This upright is the room-side leg of a printer's ladder mast. Heights count from its foot, sideways places from its centre. Two M8 screws come up through the trolley, 17.5 mm left and right. Two rungs meet its wall-side face 17.5 mm to the right, at 380 and 1200 mm, each with two M8 threads 35 mm apart in height. On the right face a gusset takes M8 at 32.5 and 92.5 mm. On the front, 17.5 mm to the left, a cabinet takes M6 at 63, 215 and 815 mm; the screw at 63 mm also holds the earth lead and earths the mast. At 1545 mm an upper post, 70 mm wide and 35 mm deep, stands on it, held by two joining bars in front and a plate on the right. A tie's M8 screw head sits inside the left face at 1527.5 mm and is turned from the right with a 5 mm key. Leaning on the machine loads the post with 600 N along its length. Yearly need: 200.

So many neighbours screw on at different heights that I use slotted profile, 35 x 70 mm in 6063, with the 70 mm side along the track to match the upper post. Gusset, cabinet, joining bars and the plate at the upper joint then hold in the slots without drilling.

The foot's two cores are tapped M8, 24 mm deep. A pull of 600 N puts 300 N on each screw, about 8 MPa in its 36.6 mm² section.

Each rung needs two screws through the post. Their holes are counterbored 13.5 mm wide and 10.5 mm deep, down to the slot's floor, so that the heads lie below the front face, where the cabinet stands close.

A 6.6 mm hole runs across the full 70 mm at 1527.5 mm. Through it the key reaches the tie's screw, whose head is shut inside the slot.

The post is sawn to 1545 mm, drilled and anodised. The anodised layer insulates, so at 63 mm the front left slot is scraped bare inside its lips, where the earth screw's nut bears. It needs no welding and no straightening.

The model, in CadQuery:

```python
"""Room post."""

import cadquery as cq

BAR = 35
HALF = BAR / 2
BAR_CORNER = 2
SLOT, SLOT_LIP, SLOT_ROOM, SLOT_DEPTH = 8.2, 2.5, 17, 10.5
BAR_WEB = 1.5
BAR_WALL = 1.8
CORE, CORE_THREAD = 6.8, 24
THREAD = 8
TROLLEY_BOTTOM = 150
TROLLEY_TOP = TROLLEY_BOTTOM + BAR
LOWER_POST = 1545
LOW_RUNG_Z = 565
LOWER_RUNGS = (LOW_RUNG_Z, 1385)
CLEARANCE = 9
COUNTERBORE = 13.5
KEY_HOLE = 6.6  # for a 5 mm key

centres = (-HALF, HALF)
floor, room, under = HALF - SLOT_DEPTH, SLOT_ROOM / 2, HALF - SLOT_LIP
flank = [(SLOT / 2, HALF), (SLOT / 2, under), (room, under), (room, room + BAR_WEB), (floor - BAR_WEB, floor)]
void = HALF - room - 2 * BAR_WALL
neck, belly = HALF - room - BAR_WALL, HALF - floor
quarter = [(belly, floor - BAR_WEB), (neck, floor - BAR_WEB + belly - neck), (neck, HALF - BAR_WALL)]
upper = quarter + [(-u, v) for u, v in reversed(quarter)]

part = cq.Workplane("XY").rect(2 * BAR, BAR).extrude(LOWER_POST).edges("|Z").fillet(BAR_CORNER)

# a T-slot in every free side
slot = cq.Workplane("XY").polyline(flank[::-1] + [(-u, v) for u, v in flank]).close().extrude(LOWER_POST)
for x, turn in [(-HALF, 0), (-HALF, 90), (-HALF, 180), (HALF, 0), (HALF, 180), (HALF, -90)]:
    part = part.cut(slot.rotate((0, 0, 0), (0, 0, 1), turn).translate((x, 0, 0)))

# cores, with M8 threads at the bar's start
core_spots = [(x, 0) for x in centres]
part = part.cut(cq.Workplane("XY").pushPoints(core_spots).circle(CORE / 2).extrude(LOWER_POST))
part = part.cut(cq.Workplane("XY").pushPoints(core_spots).circle(THREAD / 2).extrude(CORE_THREAD))

# voids in the corners and between the cells
part = part.cut(
    cq.Workplane("XY")
    .rarray(2 * BAR - 2 * BAR_WALL - void, BAR - 2 * BAR_WALL - void, 2, 2)
    .rect(void, void)
    .extrude(LOWER_POST)
)
part = part.cut(cq.Workplane("XY").polyline(upper + [(-u, -v) for u, v in upper]).close().extrude(LOWER_POST))

# rung screws; their heads lie sunk on the slot's floor
part = (
    part.copyWorkplane(cq.Workplane("XZ", origin=(HALF, -HALF, 0)))
    .pushPoints([(0, z - TROLLEY_TOP + rise) for z in LOWER_RUNGS for rise in (-HALF, HALF)])
    .cboreHole(CLEARANCE, COUNTERBORE, SLOT_DEPTH)
)

# key hole
part = (
    part.copyWorkplane(cq.Workplane("YZ", origin=(BAR, 0, 0)))
    .pushPoints([(0, LOWER_POST - HALF)])
    .hole(KEY_HOLE)
)

result = part
```
